- Needed: 3,000 a year, to link an air piston to the tool table of a small slide.
- Datum: the table's front face; distances run back along the axis.
- Table: a 4.5 mm hole through a web from 4 to 7 mm, clamped by an M4 nut, 3.2 high, on each side. Nothing may pass the front face.
- Bush of 4 mm bore and a 4 mm lip seal: they run on the rod between 15 and 42.5 mm, and go on from the piston end.
- Piston stack, from 43.5 mm: front half, 2.9 mm hole, 2.6 long; magnet, 3 mm hole, 3 long; rear half, 2.9 mm pilot 2.8 deep, then an M2.5 thread ending at 58 mm.
- Load: 317 N pull or push at the stops.
- Air may carry moisture and oil.

Moist air and a running seal call for stainless steel. 303 turns and threads well, and the running length is ground to 3.97 mm, 0.03 mm under the bush.

The front has 10.2 mm of M4 thread, enough for both nuts and the web, and starts 0.3 mm behind the table's face. A 3.1 mm neck follows. A 1 mm slot in the end lets a screwdriver hold the rod while the nut is turned.

At the piston end, a shoulder stops the front half. A 2.86 mm spigot passes the magnet and enters the rear half's pilot, which centres it. The last 7 mm are M2.5 size, with 5.7 mm threaded. That thread is the smallest section: 317 N on 3.4 mm² is 93 MPa, against about 240 MPa yield.

The shoulder has a slim lead, 0.2 mm by 0.6 mm, so the seal slides on uncut.

The part in FreeCAD (millimetres):

```python
"""Piston rod. Along z from its front end."""

import FreeCAD as App
import Part
from FreeCAD import Vector

STROKE = 20
ROD_D = 4
CLOSED_GAP = 4  # front plate to housing, retracted: room for the nut
OUT = 17.5
PITCH = {1.6: 0.35, 2: 0.4, 2.5: 0.45, 3: 0.5, 4: 0.7, 5: 0.8, 8: 1}
EDGE = 0.3  # broken edges
PLATE_T = 7
ROD_PLAY, ROD_SINK, ROD_THREAD = 0.03, 0.3, 10.2
ROD_NECK_D, ROD_NECK_W = 3.1, 1.1
ROD_SLOT_W, ROD_SLOT_DEPTH = 1, 1  # for a screwdriver
ROD_LEAD, ROD_LEAD_L = 0.2, 0.6  # at the shoulder: seal and bush go on from this end, and never cross the M4 thread
SPIGOT_M = 2.5
SPIGOT_END = 7
SPIGOT_D = 2.86
MAGNET_T = 3
FRONT_LAND = 0.9
LAND = 0.8
HUB_L = 1
BOSS_L = 0.7
PAD_T = 2
SEAL_GROOVE_W = 2.4
CAP_X = 11.5  # its inner face, which stops the piston
TABLE_X = -(PLATE_T + CLOSED_GAP + OUT)
GROOVE_ZS = [BOSS_L + LAND + k * (SEAL_GROOVE_W + LAND) for k in range(2)]
FRONT_HALF_L, REAR_HALF_L = BOSS_L + FRONT_LAND, GROOVE_ZS[-1] + SEAL_GROOVE_W + LAND
MAGNET_OUT_X = CAP_X + PAD_T + FRONT_HALF_L + MAGNET_T / 2  # the magnet's middle at full extension
MAGNET_X = MAGNET_OUT_X + STROKE - OUT
PISTON_FRONT, PISTON_REAR = MAGNET_X - MAGNET_T / 2 - FRONT_HALF_L, MAGNET_X + MAGNET_T / 2 + REAR_HALF_L
SPIGOT_L = PISTON_REAR - PISTON_FRONT + 2 * HUB_L - 0.2
ROD_X = TABLE_X + ROD_SINK
ROD_SHOULDER = PISTON_FRONT - HUB_L - ROD_X

end = ROD_SHOULDER + SPIGOT_L
neck_end = ROD_THREAD + ROD_NECK_W
rod_r = (ROD_D - ROD_PLAY) / 2
rod_chamfer = 0.6 * PITCH[ROD_D]
spigot_chamfer = 0.6 * PITCH[SPIGOT_M]

# Half section: radius, z
profile = [
    (0, 0),
    (ROD_D / 2 - rod_chamfer, 0),
    (ROD_D / 2, rod_chamfer),  # M4
    (ROD_D / 2, ROD_THREAD),
    (ROD_NECK_D / 2, ROD_THREAD),
    (ROD_NECK_D / 2, neck_end),
    (rod_r - EDGE, neck_end),
    (rod_r, neck_end + EDGE),
    (rod_r, ROD_SHOULDER - ROD_LEAD_L),
    (rod_r - ROD_LEAD, ROD_SHOULDER),
    (SPIGOT_D / 2, ROD_SHOULDER),
    (SPIGOT_D / 2, end - SPIGOT_END),
    (SPIGOT_M / 2, end - SPIGOT_END),  # M2.5
    (SPIGOT_M / 2, end - spigot_chamfer),
    (SPIGOT_M / 2 - spigot_chamfer, end),
    (0, end),
    (0, 0),
]
section = Part.Face(Part.makePolygon([Vector(r, 0, z) for r, z in profile]))
rod = section.revolve(Vector(0, 0, 0), Vector(0, 0, 1), 360)

slot = Part.makeBox(2 * ROD_D, ROD_SLOT_W, ROD_SLOT_DEPTH, Vector(-ROD_D, -ROD_SLOT_W / 2, 0))
result = rod.cut(slot)
Part.show(result)
```
